Background: a flapping figure stands above a gear box, and one upright carries it from the box's floor. Z is measured from the table, Y to the rear, and X 0 is the centre plane.

- Floor: top face at Z 7.5, 2.5 mm thick, with an opening for a 7 mm tab at Y 4.5. It is 2.5 mm wide (X), and its ends bow inward: they are 6.8 mm apart (Y) at the crests and 7.5 at the corners, so the tab crushes each crest by 0.1.
- Figure's base plate: underside at Z 95, same thickness and opening.
- Lid between Z 62.5 and 65: opening 15.3 mm (Y) by 2.8 mm (X), centred at Y 4.5.
- A washer-head screw, 2 by 5 mm, enters each end.
- Gear teeth cross the centre plane or come within 1.25 mm of it from Z 27 to 43. Their front face is at Y 12.35 and can move 0.3 forward.
- Rod eyes pass between Y 9.25 and 11.75, as close as 2 mm to the centre plane on each side, near Z 35. Their pins and rings reach forward to Y 2.35, no closer than 2.4 mm to that plane.
- Upward pull: 14 N.
- No glue; 20,000 a year.

Rod eyes pass 2 mm from the centre plane on both sides, so the upright must be thin in X and get its stiffness in Y. It is laser-cut from 2.5 mm plywood and 15 wide, which fits the lid's opening with 0.15 all round.

A full-width rear edge would lie at Y 12, only 0.35 from the gear teeth, and their end play would use 0.3 of that. The edge is cut back by 4 around Z 35. The cut is 16 long at its bottom, matching the height over which the teeth cross, and slopes out to 24 at the edge. It also clears the rod eyes.

Each end has a 7 mm tab that fills the 2.5 plate, with shoulders beside it. A slit 1.4 wide and 5.5 deep takes the 5 long screw. The 2 mm thread cuts into both sides of the slit and spreads the tab in its opening, so the pull does not rest on a dry fit.

The weak direction is sideways, where only 2.5 of wood resists bending.

The model, in OpenSCAD:

```openscad
// Post, drawn flat: x runs to the rear from Y 4.5, y is the height Z above the table, and z runs along X from the post's left face.

$fn = 96;

NOMINAL_PLY = 2.5;  // model maker's basswood plywood; the gears' moulds are cut for this thickness
PLY_OVER = 0;  // set to each batch as measured, -0.15 to 0.15; only the plywood pieces follow it
PLY = NOMINAL_PLY + PLY_OVER;
TAB_LEAD = 0.4;  // radius that leads a tab into its mortise
FOOT_HEIGHT = 5;
FLOOR_TOP = FOOT_HEIGHT + PLY;
POST_WIDTH = 15;
POST_TOP = 95;
POST_TAB = 7;
SLIT_WIDTH = 1.4;
SLIT_DEPTH = 5.5;
POST_RELIEF = [24, 16];  // the rods' eyes pass here: length at the edge, at the bottom
POST_RELIEF_DEPTH = 4;
GEAR_Z = 35;
eps = 0.01;

// A cut-out with sloping ends, standing on the x axis.
module arch(widths, height) {
    low = widths[0];
    high = widths[1];
    polygon([
        [-low / 2, -eps], [low / 2, -eps], [low / 2, 0],
        [high / 2, height], [-high / 2, height], [-low / 2, 0]
    ]);
}

module rounded_rectangle(size, r) {
    offset(r = r) offset(delta = -r) square(size, center = true);
}

linear_extrude(height = PLY)
difference() {
    union() {
        translate([-POST_WIDTH / 2, FLOOR_TOP])
            square([POST_WIDTH, POST_TOP - FLOOR_TOP]);
        for (y = [FLOOR_TOP, POST_TOP])
            translate([0, y])
                rounded_rectangle([POST_TAB, 2 * PLY], TAB_LEAD);
    }
    // The screw bites into the slit and spreads the top tab in its mortise
    translate([-SLIT_WIDTH / 2, POST_TOP + PLY - SLIT_DEPTH])
        square([SLIT_WIDTH, SLIT_DEPTH + eps]);
    // a second screw holds the foot in the floor
    translate([-SLIT_WIDTH / 2, FOOT_HEIGHT - eps])
        square([SLIT_WIDTH, SLIT_DEPTH + eps]);
    translate([POST_WIDTH / 2, GEAR_Z])
        rotate(90)
            arch(POST_RELIEF, POST_RELIEF_DEPTH);
}
```
